When a travelling gantry nears the end of its stroke, the upper run of its energy chain grows too long to carry itself. This part supports and guides that run over 1,800 mm. Measure along the chain from where support begins, and down from the underside of a level chain. The chain is 78 wide and loads the part with about 14 N. It slides in from the near end, sagging slightly, and its rolling bend comes no closer than 130 before the start. Parts of the gantry pass overhead 2 below the datum level; under them two M5 screws with their nuts, 25 each side of the chain's middle, hang to 9 below. Bearing blocks pass on one side, 57 from the chain's middle. Three welded brackets, each 80 long, support it at 415, 1,015 and 1,615, with their tops at 22 below. It works in a dry room with foam crumbs; 60 are made a year.

The load is only 14 N, so the passing parts set the section. With brackets at 22 down, a 2 mm sheet puts the floor at 20. Lips 8 high above it end at 12, which leaves 10 under the gantry; the two hanging screws pass 3 above the level of the lips' tops, 11 above the floor. Outside width is 94, so the bearing blocks clear the lip by 10, and inside it is 90, 6 more than the chain on each side.

The near end decides whether it works. A square edge there would catch each link as the sagging chain slides on. So the floor runs on for 30 beyond the lips, narrowed to 84, then turns down by 25 degrees into a ramp. The ramp's tip is 64 before the start, well short of the rolling bend. The lips' top corners are cut off by 4.

It is DC01, laser-cut and bent. The flat underside takes the brackets' spot welds, and cut edges are broken by 0.3.

The model, in FreeCAD:

```python
"""Chain shelf. A shallow channel along y; before its lips begin, the floor turns down into a ramp, so that no link catches.

The origin is where the lips begin, in the middle of the floor's underside, 22 below the underside of a level chain; z points up."""

import math

import FreeCAD as App
import Part
from FreeCAD import Vector

LIGHT, LIGHT_R = 2, 2
EDGE_BREAK = 0.3  # on cut edges that a hand meets, of pieces too large to be tumbled
SHELF_L = 1800
SHELF_W = 94
SHELF_H = 10
SHELF_CORNER = 4
RAMP_W, RAMP_LAND, RAMP_L, RAMP_ANGLE, RAMP_R = 84, 30, 35, 25, 5


def trough(width, z, r):
    """Block from z up to the top of the lips, its two long bottom edges rounded."""
    block = Part.makeBox(width, SHELF_L, SHELF_H - z, Vector(-width / 2, 0, z))
    return block.makeFillet(r, [e for e in block.Edges if e.Length > SHELF_L - 0.01 and e.CenterOfMass.z < z + 0.01])


def knee(r, angle):
    """Point of the ramp's bend, at the radius r and the angle turned so far."""
    a = math.radians(angle)
    return Vector(-RAMP_W / 2, -RAMP_LAND - r * math.sin(a), -RAMP_R + r * math.cos(a))


def break_edges(sheet, t, size):
    """Chamfers both sides of each cut of the sheet."""
    narrow, wide = [], []
    for face in sheet.Faces:
        is_cut = face.Area < 0.51 * t * sum(e.Length for e in face.Edges)
        (narrow if is_cut else wide).append(face)
    cuts = [e for face in narrow for e in face.Edges]
    return sheet.makeChamfer(size, [e for face in wide for e in face.Edges if any(e.isSame(c) for c in cuts)])


shelf = trough(SHELF_W, 0, LIGHT_R + LIGHT).cut(trough(SHELF_W - 2 * LIGHT, LIGHT, LIGHT_R))

top, under = RAMP_R + LIGHT, RAMP_R
a = math.radians(RAMP_ANGLE)
down = Vector(0, -math.cos(a), -math.sin(a)) * RAMP_L
start_top = Vector(-RAMP_W / 2, 0, LIGHT)
start_under = Vector(-RAMP_W / 2, 0, 0)
top_end = knee(top, RAMP_ANGLE)
under_end = knee(under, RAMP_ANGLE)
section = [
    Part.LineSegment(start_top, knee(top, 0)),
    Part.Arc(knee(top, 0), knee(top, RAMP_ANGLE / 2), top_end),
    Part.LineSegment(top_end, top_end + down),
    Part.LineSegment(top_end + down, under_end + down),
    Part.LineSegment(under_end + down, under_end),
    Part.Arc(under_end, knee(under, RAMP_ANGLE / 2), knee(under, 0)),
    Part.LineSegment(knee(under, 0), start_under),
    Part.LineSegment(start_under, start_top),
]
ramp = Part.Face(Part.Wire([s.toShape() for s in section])).extrude(Vector(RAMP_W, 0, 0))
shelf = shelf.fuse(ramp).removeSplitter()

shelf = shelf.makeChamfer(SHELF_CORNER, [e for e in shelf.Edges if e.CenterOfMass.z > SHELF_H - 0.01 and e.Length < LIGHT + 0.01])
shelf = break_edges(shelf, LIGHT, EDGE_BREAK)

result = shelf
Part.show(result)
```
